In a spray booth, this part closes the side of a robot's connector box to IP65 and holds every line that comes from outside: one size 24B power connector (cut-out 35 × 112 mm, four M4 screws at 32 × 130 mm), four hose unions of M14, M14, M16 and M20 with nuts 17, 17, 19 and 24 mm across flats, and an M16 socket for an intrinsically safe handle. Measured out from the robot's axis and up from the floor, the box frame has a window from 226 to 312 and 118 to 312 mm, a 6 mm gasket round it, and M4 threads at 210 and 325 mm out, each at 115, 216 and 317 mm up. The box's underside is at 100 mm, its front at 335 mm and the floor plate's top at 25 mm; hoses and handle cable must stay out of the box, plugs are pulled by hand, and 120 are needed a year.

The power connector belongs in the box, while the hoses and the handle's circuit must stay out of it. One flat plate does both: its upper part closes the window, and an apron runs down below the box to 33 mm above the floor, 8 mm clear of the floor plate.

I use 4 mm S235, laser cut, because it stays flat under a gasket and takes the connector's M4 threads directly. Six 4.5 mm holes match the frame, all outside the gasket, so none of these six screws opens a leak into the box.

The connector sits at 280 mm out and 190 mm up, wholly within the window. In the apron, the two M14 unions and the handle socket share a row at 81 mm; the M16 and M20 unions sit at 51 mm. The staggered rows leave room for the nuts. Union holes are 0.5 mm over thread size, and the socket's is 16.2 mm.

CAD program (CadQuery, mm):

```python
"""Connector plate. The hoses and the handle's Ex ia cable pass through its apron, under the box, so that both stay out of the box, which holds the drives' wiring.

x runs out from the robot's axis, y up from the floor, and z out of the box from the plate's inner face.
Names in _Y and _Z, and UNION_AT, hold the robot's own coordinates, in which out is -y and up is z."""

from math import sqrt
import cadquery as cq

CLEAR = {3: 3.4, 4: 4.5, 5: 5.5, 6: 6.6, 8: 9, 10: 11, 12: 13.5}
COLUMN_D = 420
BOX_W, BOX_OUT, BOX_Z, BOX_T = 150, 335, (100, 332), 4
FRAME_HOLES = ((210, 325), (115, 216, 317))
CONNECTOR_Y, CONNECTOR_Z, CONNECTOR_CUT, CONNECTOR_HOLES = -280, 190, (35, 112), (32, 130)  # size 24B bulkhead housing
APRON_Z, INLET_Y, INLET_Z, HANDLE_SOCKET_Y, HANDLE_SOCKET_HOLE = 33, -258, 81, -315, 16.2
UNION_AT = [(INLET_Y, INLET_Z), (-286, INLET_Z), (-281, 51), (-313, 51)]  # supply air, trigger air, atomising air, paint
SMALL_UNION, AIR_UNION, PAINT_UNION = (6, 14, 17, 21), (8, 16, 19, 24), (9.5, 20, 24, 29)  # hose, thread, spanner, length behind the hexagon

FRAME_SCREWS = [(out, z) for out in FRAME_HOLES[0] for z in FRAME_HOLES[1]]
INLETS, UNIONS = [(-y, z) for y, z in UNION_AT], (SMALL_UNION, SMALL_UNION, AIR_UNION, PAINT_UNION)
HANDLE_SOCKET = (-HANDLE_SOCKET_Y, INLET_Z)


def make_box_side(thickness=BOX_T):
    near = sqrt((COLUMN_D / 2) ** 2 - (BOX_W / 2 - thickness) ** 2)
    return (
        cq.Workplane("XY", origin=(near, BOX_Z[0] + BOX_T, 0))
        .box(BOX_OUT - BOX_T - near, BOX_Z[1] - BOX_Z[0] - 2 * BOX_T, thickness, centered=False)
        .edges("|Z and >(1, 1, 0)")
        .fillet(BOX_T)
    )


apron = (
    cq.Workplane("XY", origin=(COLUMN_D / 2 + 15, APRON_Z, 0))
    .box(BOX_OUT - BOX_T - (COLUMN_D / 2 + 15), CONNECTOR_Z - APRON_Z, BOX_T, centered=False)
    .edges("|Z and <Y")
    .fillet(8)
)
connector_cut = (
    cq.Workplane("XY", origin=(-CONNECTOR_Y, CONNECTOR_Z, 0))
    .rect(*CONNECTOR_CUT)
    .extrude(BOX_T)
    .edges("|Z")
    .fillet(3)
)

plate = (
    make_box_side()
    .union(apron)
    .cut(connector_cut)
    .faces(">Z")
    .workplane(origin=(0, 0, 0))
    .pushPoints(FRAME_SCREWS)
    .hole(CLEAR[4])
)
for inlet, (_, thread, _, _) in zip(INLETS, UNIONS):
    plate = plate.pushPoints([inlet]).hole(thread + 0.5)
plate = plate.pushPoints([HANDLE_SOCKET]).hole(HANDLE_SOCKET_HOLE)
plate = plate.center(-CONNECTOR_Y, CONNECTOR_Z).rarray(*CONNECTOR_HOLES, 2, 2).hole(4)

result = plate
```
